- Gives a toy monkey its sleepy look, as a hood over the upper part of each eye.
- The eye is a round cup, 19 mm across and 6.5 mm deep. Datum: the centre of its front face.
- Two 1.4 mm holes run back through the cup, 3.7 mm either side of centre and 6.3 mm up. Round them the face is dished about 0.7 mm; from 8.3 mm radius outward it is flat.
- The pupil has a moulding scar from 5.4 mm above centre upward, which has to be hidden. Below 4.5 mm the pupil should show.
- Above and around the eye there's nothing in the way.
- Goes on by hand, after the pupil. 200,000 a year, two to a toy.

The lid is a piece of a shallow cap, cut off straight at 4.5 mm above the eye's centre. That hides the scar with 0.9 mm to spare and gives a level brow.

The cap is 21.6 mm across, and its centre is raised by 1.8 mm. The skirt therefore stands clear of the cup, by 0.7 mm at the brow's ends and about 1.9 mm at the top, so only the pegs and the flat rim locate it. At 7.5 mm deep it covers the cup's whole side.

It is moulded in ABS with a 1.2 mm skirt. The halves of the mould shut along the open side, so no slide is needed. The front is 2.3 mm thick in the middle and rounds off toward the edge.

Two ribbed pegs keep the brow from turning. They are 2.6 mm long; after crossing the dished face, some 1.9 mm is left in the holes. The last 0.5 mm of that is tapered thinner than the hole, so the ribs grip over about 1.4 mm.

CAD program (FreeCAD, mm):

```python
"""Eyelid. A hood over the top of the eye cup."""

import FreeCAD as App
import Part
from FreeCAD import Vector
from math import cos, radians, sin, tan

SHUT_OFF = 3.0
LEAD = 0.3
CRUSH = 0.16
PIN_PLAY = 0.1  # how much thinner a peg's core is than its hole
LID_T = 1.2
LID_D, LID_DEPTH, LID_RISE, LID_EDGE = 21.6, 7.5, 1.8, 4.5
LID_PEGS = [(-3.7, 6.3), (3.7, 6.3)]
LID_PEG = 1.4


def polar(radius, angle):
    return radius * cos(radians(angle)), radius * sin(radians(angle))


def outline(*corners):
    """A face through corners (x, y), or (x, y, radius) where they are rounded."""
    runs = []
    for before, corner, after in zip(corners[-1:] + corners[:-1], corners, corners[1:] + corners[:1]):
        p = Vector(corner[0], corner[1], 0)
        if len(corner) == 2:
            runs.append([p])
            continue
        a = (Vector(before[0], before[1], 0) - p).normalize()
        b = (Vector(after[0], after[1], 0) - p).normalize()
        half, radius = a.getAngle(b) / 2, corner[2]
        middle = (a + b).normalize()
        runs.append([p + a * (radius / tan(half)), p + middle * (radius / sin(half) - radius), p + b * (radius / tan(half))])
    edges = []
    for run, following in zip(runs, runs[1:] + runs[:1]):
        if len(run) == 3:
            edges.append(Part.Arc(*run).toShape())
        if (following[0] - run[-1]).Length > 1e-6:
            edges.append(Part.LineSegment(run[-1], following[0]).toShape())
    return Part.Face(Part.Wire(edges))


def turning(profile, start=(0, 0, 0)):
    """A round feature from its half section, (radius, height)."""
    face = outline(*profile)
    face.rotate(Vector(0, 0, 0), Vector(1, 0, 0), 90)
    face.translate(Vector(*start))
    return face.revolve(Vector(*start), Vector(0, 0, 1), 360)


def ribbed_peg(start, hole, length):
    """A peg that a hand presses in with some 35 N: its eight-sided core is clear of the hole even at the moulding's limits, and only four ribs crush"""
    crest, core = (hole + CRUSH) / 2, (hole - PIN_PLAY) / 2
    way = Vector(0, 0, -length)
    ribbed = outline(*[polar(core, 22.5 + 45 * k) for k in range(8)]).extrude(way)
    ribbed = ribbed.fuse(outline(*[polar(crest, 90 * k) for k in range(4)]).extrude(way)).removeSplitter()
    ribbed = ribbed.common(turning([(0, 0), (crest + 0.1, 0), (crest + 0.1, 3 * LEAD - length), (0.9 * core - LEAD / 2, -length), (0, -length)]))
    return ribbed.translated(Vector(*start))


def lid_opening():
    top, bottom = 3, -LID_DEPTH
    lean = (top - bottom) * tan(radians(SHUT_OFF))
    section = Part.makePolygon([
        Vector(-LID_D, -LID_D / 2, top),
        Vector(-LID_D, LID_EDGE, top),
        Vector(-LID_D, LID_EDGE - lean, bottom),
        Vector(-LID_D, -LID_D / 2, bottom),
        Vector(-LID_D, -LID_D / 2, top),
    ])
    return Part.Face(section).extrude(Vector(2 * LID_D, 0, 0))


r, inner = LID_D / 2, LID_D / 2 - LID_T
part = turning([(0, 0), (inner - 0.1, 0), (inner + 0.05, -LID_DEPTH), (r + 0.05, -LID_DEPTH), (r - 0.15, 1.3, 0.5), (5, 2.3, 20), (0, 2.3)], (0, LID_RISE, 0))
part = part.cut(lid_opening())
for at in LID_PEGS:
    part = part.fuse(ribbed_peg((*at, 0), LID_PEG, 2.6))

result = part.removeSplitter()
Part.show(result)
```
